The thin side walls of a tilting cooking head can't carry its pivot shafts alone. Each needs a reinforcement that leads the load into a cross wall.

From the tilt axis, on the flat inner face of the side wall:
- The front face of the cross wall is 80 mm behind the axis.
- Free height on the wall: 65 mm below the axis, where a coil support begins, and 75 mm above it.
- A drum turns inside, 21.5 mm from the side wall.
- The shaft has a 29.94 mm spigot and a 64 mm flange with four M6 threads on a 48 mm circle, at 45°.
- On the left side, a cable duct is held by two M4 studs, 30 mm behind the axis and 36 mm above and below it.
- Worst load, on the right: 60 N·m about the axis and 36 N·m that tries to tip the flange.
- 800 a year, for both sides.

The 36 N·m matters most, because it bends the plate out of its plane. I choose flat 304 plate, 3 mm thick, 150 mm long and 120 mm high. I estimate 130 MPa in it, still to be tested. In 2 mm plate the stress would be 2.25 times as high, well past the yield of 304.

The rear edge is straight and meets the cross wall over its full 120 mm for the weld. At 60 mm above and below the axis it stays clear of the coil support. The free front corners are rounded by 20 mm. Three millimetres of plate leave 18.5 mm to the drum.

The spigot's hole is 30.2 mm and the screw holes are 6.6 mm. The plate is symmetrical above and below the axis, so one laser-cut blank, turned over, serves both sides. The two 4 mm stud holes are cut in each; on the right they stay empty, which is cheaper than a second part.

The model, in FreeCAD:

```python
"""Cheek, drawn as the right one. It ties a pivot shaft to the cross wall; the 36 N m that tips the shaft's flange bends it by an estimated 130 MPa.

The origin is on the tilt axis, midway between the side walls: x points to the right, y back and z up. The side wall's inner face is at x = 203.5.
"""

import FreeCAD as App
import Part
from FreeCAD import Vector
from math import sqrt

STOUT = 1.5
PLATE = 3.0
JOURNAL = 30
STUB_PCD = 48
HEAD_X = 205
IN_X = HEAD_X - STOUT
BULKHEAD_Y, CHEEK = 80, (150, 120)
CABLE_DUCT_STUDS = ((30, -36), (30, 36))
X = Vector(1, 0, 0)


def corners(pitch, at=(0, 0)):
    return [(at[0] + i * pitch[0] / 2, at[1] + j * pitch[1] / 2) for j in (-1, 1) for i in (-1, 1)]


def bolt_circle(d, at=(0, 0)):
    return corners((d / sqrt(2), d / sqrt(2)), at)


def hole(r, y, z):
    """A cutter along x that passes right through the plate."""
    return Part.makeCylinder(r, PLATE + 2, Vector(IN_X - PLATE - 1, y, z), X)


def stub_holes():
    return [hole(JOURNAL / 2 + 0.1, 0, 0)] + [hole(3.3, y, z) for y, z in bolt_circle(STUB_PCD)]


front, half = BULKHEAD_Y - CHEEK[0], CHEEK[1] / 2
part = Part.makeBox(PLATE, CHEEK[0], CHEEK[1], Vector(IN_X - PLATE, front, -half))
front_corners = [e for e in part.Edges if abs(e.CenterOfMass.y - front) < 0.01 and abs(e.Length - PLATE) < 0.01]
part = part.makeFillet(20, front_corners)
part = part.cut(stub_holes() + [hole(2, y, z) for y, z in CABLE_DUCT_STUDS])

result = part
Part.show(result)
```
